We need the top piece of a tripod that carries a laser tracker, 500 a year. Heights are from its flat top, radii from the tripod's axis.

- **Above:** a 117 mm mounting ring screws down onto that top by the 3 1/2 in-8 instrument thread, 15.5 mm long.
- **Below:** a 60 mm column hangs with its upper end 8 mm down.
- **Legs:** three, 120° apart. Each hinges on a level axis 25 mm down and 70 mm out. Its two tubes straddle your part, on faces 89 mm apart, and turn on 10 mm shoulder screws with M8 ends. The shoulders enter 7 mm. Legs arrive ready built, from outside, and swing from 2° to 27° off vertical.

Tracker and mount weigh 15 kg. A 25 N shove 513 mm above the top adds 12.8 N m and puts up to 150 N on one leg. The leg struts can pull the column down with 300 N.

Three legs, a column and an instrument thread meet here. From solid that means cutting down a billet of about 200 mm, so I cast hub and lugs in A356 by gravity die and machine the thread, socket, hinge seats and screw holes. The sides have 1.5° draft both ways from a parting 46 mm down. Pockets 42 mm deep from below hollow the lugs, which saves weight and avoids thick metal that would shrink porous.

The column enters a 60.1 mm socket, 50 mm deep, and stops against the shoulder left by the 50 mm through bore. Three M8 set screws hold it, in the solid webs between the pockets.

Each hinge hole is 10 mm for its first 7 mm, so the screw's shoulder and not its M8 thread passes the leg's load into the casting. The 21 mm spot faces run out at the lug's edge, so a finished leg slides on. A 5 mm relief at the foot of the instrument thread lets the ring reach the flat seat.

The part in CadQuery (millimetres):

```python
"""Crown."""

import math
import cadquery as cq

GLUE = 0.1
PITCH = {2: 0.4, 2.5: 0.45, 3: 0.5, 4: 0.7, 5: 0.8, 6: 1, 8: 1.25, 12: 1.75}
RELIEF = {0.7: (1.2, 0.5), 1: (2, 0.7), 1.25: (2.5, 0.9), 1.75: (3, 1.2), 3.175: (5, 2.2)}  # a thread's relief by its pitch: width, depth
CAST_DRAFT, CAST_FILLET = 1.5, 3
LEG_TURNS = (0, 120, 240)
SPLAY = 20
HINGE_R, HINGE_Z, HINGE_X = 70, 855, 44.5  # x: a lug's spot faces
CROWN_Z, CROWN_H, CROWN_D, LUG_W, LUG_R = 880, 58, 124, 94, 90
CROWN_PARTING, CROWN_BORE, CROWN_HUB, CROWN_POCKET = -46, 50, 78, 42
CROWN_BEVEL = (3.2, 2.2)  # round the seat: wide, high
MOUNT_THREAD, MOUNT_PITCH, MOUNT_THREAD_L = 88.9, 3.175, 15.5  # 3 1/2 in - 8 instrument thread
COLUMN_D = 60
COLUMN_Z = 455
COLUMN_L = 417
COLUMN_SCREW_Z = 840
HINGE_D = 10
HINGE_SEAT = 7
HINGE_THREAD = 8
HINGE_FACE_D = 21


def outline(points):
    """A closed sketch through (u, v) or (u, v, corner radius)."""
    sketch = cq.Sketch().polygon([p[:2] for p in points + points[:1]])
    for u, v, radius in (p for p in points if len(p) == 3):
        sketch = sketch.vertices(cq.selectors.NearestToPointSelector((u, v, 0))).fillet(radius).reset()
    return sketch


def mirrored(half):
    """The points of a whole outline from those of its right half."""
    return half + [(-p[0], *p[1:]) for p in half[::-1]]


def turned(points):
    """A body turned about z from its (radius, z) profile."""
    return cq.Workplane("XZ").polyline(points).close().revolve(360, (0, 0, 0), (0, 1, 0))


def around(body):
    """The same body at each of the legs."""
    return cq.Workplane().newObject([body.val().moved(cq.Location((0, 0, 0), (0, 0, 1), turn)) for turn in LEG_TURNS])


def threaded_end(d, pitch, shoulder, end):
    """Profile of an outside thread from its shoulder: relief, crest and lead-in."""
    (width, depth), sign = RELIEF[pitch], math.copysign(1, end - shoulder)
    return [(d / 2 - depth, shoulder), (d / 2 - depth, shoulder + sign * width), (d / 2, shoulder + sign * width), (d / 2, end - sign * depth), (d / 2 - depth, end)]


def lean(height, angle=CAST_DRAFT):
    return height * math.tan(math.radians(angle))


def crown_form():
    """The crown's outside as cast: a hub and three lugs, with draft both ways from the parting."""
    side = [(0, -1), (-58, -1), (-80, -7, 8), (-84, -25, 6), (lean(13) - LUG_R, -33, 4), (-LUG_R, CROWN_PARTING), (lean(12) - LUG_R, -CROWN_H, 11), (0, -CROWN_H)]
    half, r = LUG_W / 2, CROWN_D / 2
    rises = [(lean(CROWN_H + CROWN_PARTING), -CROWN_H), (0, CROWN_PARTING), (lean(-CROWN_PARTING), 0)]
    section = (
        cq.Workplane("XZ", origin=(0, LUG_R + 1, 0))
        .polyline(mirrored([(half - less, z) for less, z in rises]))
        .close()
        .extrude(2 * (LUG_R + 1))
    )
    lug = cq.Workplane("YZ", origin=(-LUG_W, 0, 0)).placeSketch(outline(side)).extrude(2 * LUG_W).intersect(section)

    wide, high = CROWN_BEVEL[0], CROWN_BEVEL[1] * math.cos(math.radians(CAST_DRAFT))
    hub = turned([
        (0, -CROWN_H),
        *[(r + 1 - less, z) for less, z in rises[:2]],
        (r + 1 - lean(-CROWN_PARTING - high), -high),
        (r + 1 - lean(-CROWN_PARTING) - wide, 0),
        (0, 0),
    ])
    return hub.union(around(lug)).edges().filter(lambda e: e.geomType() == "PARABOLA").fillet(CAST_FILLET)


def crown_pocket():
    """Hollows a lug from below, between the hub and the two hinge bosses."""
    half = [(12, -78), (12, -59), (39, -59), (39, -28)]
    plan = outline(mirrored(half)).circle(CROWN_HUB / 2, mode="s").vertices().fillet(4.5).reset()
    return (
        cq.Workplane("XY", origin=(0, 0, -CROWN_H))
        .placeSketch(plan)
        .extrude(CROWN_POCKET, taper=CAST_DRAFT)
        .faces(">Z")
        .edges()
        .fillet(CAST_FILLET)
    )


def hinge_cuts():
    """A lug's two spot faces, each with its seat and a blind thread, the core hole three pitches deeper."""
    face = cq.Workplane("YZ", origin=(HINGE_X, -HINGE_R, hinge))
    pitch, thread_end = PITCH[HINGE_THREAD], HINGE_SEAT + 16
    return (
        face.transformed(rotate=(0, 0, -SPLAY))
        .center(-HINGE_FACE_D / 2, 0)
        .slot2D(2 * HINGE_FACE_D, HINGE_FACE_D)
        .extrude(3)  # the leg slides on along it
        .union(face.circle(HINGE_D / 2).extrude(-HINGE_SEAT))
        .union(face.circle(HINGE_THREAD / 2).extrude(-thread_end))
        .union(face.circle((HINGE_THREAD - pitch) / 2).extrude(-(thread_end + 3 * pitch)))
        .mirror("YZ", union=True)
    )


hinge, socket = HINGE_Z - CROWN_Z, COLUMN_Z + COLUMN_L - CROWN_Z
bore, way_through = (COLUMN_D + GLUE) / 2, CROWN_BORE / 2
form, pocket = crown_form(), crown_pocket()
mount = turned([(0, 0), *threaded_end(MOUNT_THREAD, MOUNT_PITCH, 0, MOUNT_THREAD_L), (0, MOUNT_THREAD_L)])
column_screw = cq.Workplane("XZ", origin=(0, CROWN_D / 2 + 1, COLUMN_SCREW_Z - CROWN_Z)).circle(8 / 2).extrude(36)
column_bore = turned([(0, -CROWN_H), (bore + 1, -CROWN_H), (bore, 1 - CROWN_H), (bore, socket), (way_through, socket), (way_through, MOUNT_THREAD_L - 1),
                      (way_through + 1, MOUNT_THREAD_L), (0, MOUNT_THREAD_L)])

result = (
    form.union(mount)
    .cut(around(pocket))
    .cut(around(hinge_cuts()))
    .cut(around(column_screw))
    .cut(column_bore)
)
```
